Halfway along each side of a flameproof mining transformer, a plate joins the skid runner to the arched shell floor and takes an outside M12 earth bolt. Measured from the ground, the shell's centre plane and the plate's centre line, seen from outside: the runner's upright back face is 215 mm out and 70 mm high; the floor's underside is an arc of 508 mm radius about an axis 616 mm up; a channel post on the runner turns its open side to the plate's outer face, from 55 mm left to 10 mm right; and the earth bolt, with a tag 24 mm wide, sits 112 mm up and 40 mm to the right. On uneven ground two of the six supports may carry everything, each taking 23 kN downward and 6 kN lengthwise on a 15° slope, in wet coal dust; 400 plates are needed a year.

The plate has to reach from runner to floor, close the open post and still leave room for an earth bolt. It is S235 flat bar, 110 x 12 mm, sawn to length, with one drilled and tapped hole.

- **Width:** the post covers 65 mm of the 110. The other 45 mm carries the M12 thread, so bolt and tag stay clear of the post.
- **Lower end:** it stops 15 mm above the ground, so that it doesn't drag, and still laps the runner by 55 mm for welding.
- **Upper end:** it is bevelled at 24.3°, the slope of the floor at that place, so the weld gap stays even across the thickness.
- **Thickness:** 12 mm gives the M12 thread one diameter of engagement. Lengthwise, 6 kN acts 83 mm above the runner: 498 N m / 24.2 cm³ = 21 MPa. The weight adds 23,000 / (110 x 12) = 17 MPa.

The model, in CadQuery:

```python
"""Earth plate.

The origin is on the plate's centre line, at the foot of its outer face: 15 mm above the ground and 215 mm out from the shell's centre plane.
+X points right as seen from outside, +Y inward and +Z up.
"""

from math import asin, degrees, radians, sqrt, tan
import cadquery as cq

AXIS_Z = 720  # middle of the shell above the ground
ARC_OFFSET = 104  # centres of the roof and floor arcs, from the middle
ARCH_R = 508
RUNNER_Y = 215
WEB_W, WEB_T, WEB_Z = 110, 12, 15
EARTH_X, EARTH_Z = 40, 112


def floor_under(y):
    return AXIS_Z - ARC_OFFSET - sqrt(ARCH_R**2 - y**2)


WEB_H = floor_under(RUNNER_Y - WEB_T / 2) - WEB_Z
WEB_MITRE = degrees(asin((RUNNER_Y - WEB_T / 2) / ARCH_R))


def make_post_plate():
    rise = WEB_T / 2 * tan(radians(WEB_MITRE))
    return (
        cq.Workplane("YZ")
        .polyline([(0, 0), (WEB_T, 0), (WEB_T, WEB_H - rise), (0, WEB_H + rise)])
        .close()
        .extrude(WEB_W / 2, both=True)
    )


result = (
    make_post_plate()
    .copyWorkplane(cq.Workplane("XZ"))
    .pushPoints([(EARTH_X, EARTH_Z - WEB_Z)])
    .hole(12)
)
```
